Four M3 bolts hold a motor bracket under a soft foam wing. On top, something must spread their pull. The datum is the middle of the four bolts, which stand 16 mm ahead and behind and 17 mm to each side.

Each bolt runs in a 6 mm spacer tube that ends level with the foam. On top go lock nuts, 5.5 mm across flats and 4 mm high. The recess is 49 mm wide, its rear wall lies 23.5 mm behind the datum with 4 mm corner radii, and the wing's skin is 7 mm above the foam. Forward, the foam ends 32 mm from the datum.

Three sleeved motor connectors, 5 mm thick and carrying 35 A, lie on the piece between the nuts and should not stand above the skin. A hard landing pulls the two rear bolts down with 64 N each. Quantity: 20 a year.

Sleeves wear through, and three motor phases resting on metal could then short. That rules out aluminium, so I take phenolic laminate, which insulates. The connectors also set the thickness: 7 mm less their 5 mm leaves 2 mm. The nuts then end 1 mm below the skin.

The plate measures 46 x 48 mm, which fills the recess with 0.5 mm of play at the sides and rear. The two rear bolts together pull 128 N onto about 1,000 mm² of foam under the rear half, or 0.13 MPa, which rigid foam can take. Without the plate, that pull would hang on the spacers alone.

It is routed from sheet, with 4 mm corners to match the recess. The four holes are 3.4 mm, so the bolts pass freely while the nuts clamp the plate down on the spacers.

The model, in build123d:

```python
"""Clamp plate."""

from build123d import *

RIGHT, LEFT = 1, -1
SIDES = (RIGHT, LEFT)
LAMINATE = 2  # thickness of the sheet
BOLTS = [(x, side * 17) for x in (288, 320) for side in SIDES]
M3_CLEAR = 3.4
CLAMP_X = 304
CLAMP_L = 46
CLAMP_W = 48
CLAMP_CORNER = 4

with BuildPart() as plate:
    with BuildSketch():
        RectangleRounded(CLAMP_L, CLAMP_W, CLAMP_CORNER)
        with Locations(*[(x - CLAMP_X, y) for x, y in BOLTS]):
            Circle(M3_CLEAR / 2, mode=Mode.SUBTRACT)
    extrude(amount=LAMINATE)

result = plate.part
```
